Please design the stand that holds the satellite receiver and its compass above a drone's electronics deck. The receiver is a flat-bottomed puck, 60 mm across, 14 mm high and 45 g, held by double-sided foam tape. Its compass wants distance from the leads on the deck, so use the height there is: the canopy allows the puck's underside up to 34 mm above the deck.

The deck is a 3 mm aluminium plate with two M3 threads, 12 mm ahead of and 12 mm behind the puck's axis. Screws go in from above before the puck is stuck on. Expect rotor vibration, but no other load. The stand itself mustn't be magnetic. We build 60 drones a year.

A light, non-magnetic post is all this needs, and at 60 a year a mould wouldn't pay. I print it in PA12 powder.

It is 32 mm high, which leaves 2 mm under the canopy's limit for the tape and tolerance. The foot is a disc 36 mm across and 3 mm thick. Its two 3.4 mm holes match the deck's threads at ±12 mm, and the screw heads clear the 12 mm stem by about 3 mm, so a driver goes straight down.

At the top the stem flares at 45° to 18 mm. With the 6 mm bore taken out, the tape has about 226 mm² to hold a 45 g puck. The bore runs right through, which saves material and lets loose powder out.

The part in OpenSCAD (millimetres):

```openscad
// Mast.

$fn = 96;

clear = 3.4;  // M3 clearance
d = 12;
h = 32;
foot = 36;
t = 3;
eps = 0.01;

module hole(d, depth) {
    translate([0, 0, -eps])
        cylinder(d = d, h = depth + 2 * eps);
}

module mast() {
    difference() {
        // A profile of (radius, z) turned about z.
        rotate_extrude()
            polygon([
                [0, 0],
                [foot / 2, 0],
                [foot / 2, t],
                [d / 2, t],
                [d / 2, h - t],
                [d / 2 + t, h],
                [0, h]
            ]);

        for (dy = [-foot / 3, foot / 3])
            translate([0, dy, 0])
                hole(clear, t);

        hole(d / 2, h);
    }
}

mast();
```
